This piece closes the underside of a foam-insulated chest freezer and roofs the compressor's room at its right end. Datum: centre of the cabinet's underside; x right, y back, z up, in mm.

- The outer shell measures 1,329 × 609 inside. Its return flange, 25 wide with its top at z 0.5, runs all round.
- Compressor and pipes need everything right of x 460, up to z 205.
- At least 50 of foam must separate it from the cold tub, whose underside is at z 54.5 left of x 375.5 and z 269.5 right of it.
- Pipe grommets for 12 mm holes: (612, -10), (616, -35), (628, -70), (628, -105), (520, -231.5).
- Drain tube, 14 across: (325, -170).
- 4.2 mm screws with nuts on top: (±288 in y at x -630 and 405), (345, -220). Points of 4.8 mm screws: (-630, ±245).
- Foam enters here, through a hole for a 24 mm plug.
- 100,000 a year.

The foam carries the load, so the sheet only has to close the box and hold its shape: 0.5 mm galvanised steel, punched flat and folded.

It runs along the floor, up a riser at x 430 and across a roof with its underside at z 214.5. That leaves 9.5 mm above the space for compressor and pipes. The foam is 53.5 mm thick under the tub's floor and 54.5 mm at riser and roof.

Flanges about 14 mm high turn into the foam side along front and rear, and along the roof's right edge. They lap the shell's walls, where tape can seal them against rising foam. They stop short of each other at the step, so no two folds collide. The left edge simply lies on the shell's return flange.

Screw positions get 8 mm holes: the nuts sit on top and the screw points pass freely. Aluminium tape on the foam side holds the nuts and shuts their threads. It also covers the two holes at x -630, y ±245, which have no nut and lie clear of the shell's flange; without it, foam would run out there. It goes on before the sheet goes into the shell, and the screws pierce it later. The drain's hole is 14.4 mm. The foam inlet is in the middle, so the foam spreads both ways.

The part in CadQuery (millimetres):

```python
"""Bottom. Here z counts from the floor the freezer stands on, so the cabinet's underside, the brief's z 0, is at z 50."""

import cadquery as cq

X, Y = 665, 305  # half the length, half the depth
BASE = 50
SHEET, BEND = 0.5, 1.5
MID = SHEET / 2
SEAM = 20
LAP = 14
NICHE_X, NICHE_Z = 430, 265
FILL_D, GROMMET_D = 24, 12  # foam inlets, pipe holes
SENSOR = (520, -231.5)
DRAIN = (325, -170)
DRAIN_D = 16
SPOUT_SCREW = (DRAIN[0] + 20, DRAIN[1] - 50)
LINE_D = 6.35
CAPILLARY_D = 2
COLD_X = 612
CAPILLARY_X = COLD_X + (LINE_D + CAPILLARY_D) / 2
WARM_X = 628
TAIL_Y = -10
CAPILLARY_Y = -35
LIQUID_Y = -70
HOT_Y = -105
PIPE_HOLES = [(COLD_X, TAIL_Y), (CAPILLARY_X, CAPILLARY_Y), (WARM_X, LIQUID_Y), (WARM_X, HOT_Y), SENSOR]
TRAY_X = 520
FOOT_X = 630
FOOT_Y = 245
RAIL_SCREW_Y = Y - 17
RAIL_SCREWS = [(x, s * RAIL_SCREW_Y) for x in (-FOOT_X, TRAY_X - 115, FOOT_X) for s in (-1, 1)]
FEET = [(i * FOOT_X, j * FOOT_Y) for i in (-1, 1) for j in (-1, 1)]
SHEET_NUTS = [*RAIL_SCREWS[:4], SPOUT_SCREW]


def folded(plane, corners, start, end, t=SHEET, r=BEND):
    """Sheet bent square along a middle line on the plane, from start to end along its normal."""
    corners = [cq.Vector(*c) for c in corners]
    u = (corners[1] - corners[0]).normalized()
    first = corners[0] + cq.Vector(-u.y, u.x) * (t / 2)
    strip = cq.Workplane(plane).workplane(offset=start).moveTo(first.x, first.y)
    # up the left side of the middle line, then back down the other
    for path in (corners, corners[::-1]):
        for a, b, c in zip(path, path[1:], path[2:]):
            u, v = (b - a).normalized(), (c - b).normalized()
            center = b + (v - u) * (r + t / 2)
            radius = r if u.cross(v).z > 0 else r + t
            p = center - v * radius
            strip = strip.lineTo(p.x, p.y).threePointArc(
                center + (u - v).normalized() * radius, center + u * radius
            )
        u = (path[-1] - path[-2]).normalized()
        side = cq.Vector(-u.y, u.x) * (t / 2)
        for p in (path[-1] + side, path[-1] - side):
            strip = strip.lineTo(p.x, p.y)
    return strip.close().extrude(end - start)


def holes(z, places, d, reach=5):
    """Punches through the wall that lies at height z."""
    return (
        cq.Workplane("XY", origin=(0, 0, z))
        .pushPoints(places)
        .circle(d / 2)
        .extrude(reach, both=True)
    )


low, riser, roof = BASE + SHEET + MID, NICHE_X + MID, NICHE_Z - MID
x, y, edge = X - SHEET - MID, Y - SHEET - MID, Y - 2 * SHEET - BEND

bottom = folded("XZ", [(2.5 - X, low), (riser, low), (riser, roof), (X - 2 * SHEET - BEND, roof)], -edge, edge)
bottom = bottom.union(folded("XZ", [(x - LAP, roof), (x, roof), (x, roof + LAP)], 10 - Y, Y - 10))
for s in (-1, 1):
    bottom = (
        bottom
        .union(folded("YZ", [(s * (y - LAP), low), (s * y, low), (s * y, low + LAP)], SEAM + 2 - X, NICHE_X - LAP - 4))
        .union(folded("XY", [(riser, s * (y - LAP)), (riser, s * y), (riser - LAP, s * y)], BASE + 8, NICHE_Z - 8))
        .union(folded("YZ", [(s * (y - LAP), roof), (s * y, roof), (s * y, roof + LAP)], NICHE_X + 8, X - SEAM - 2))
    )

bottom = bottom.cut(holes(roof, PIPE_HOLES, GROMMET_D))
# before foaming, tape on top shuts the nuts and the two holes at FEET
for places, d in ([(0, 0)], FILL_D), ([DRAIN], DRAIN_D - 1.6), ([*SHEET_NUTS, *FEET[:2]], 8):
    bottom = bottom.cut(holes(low, places, d))

result = bottom
```
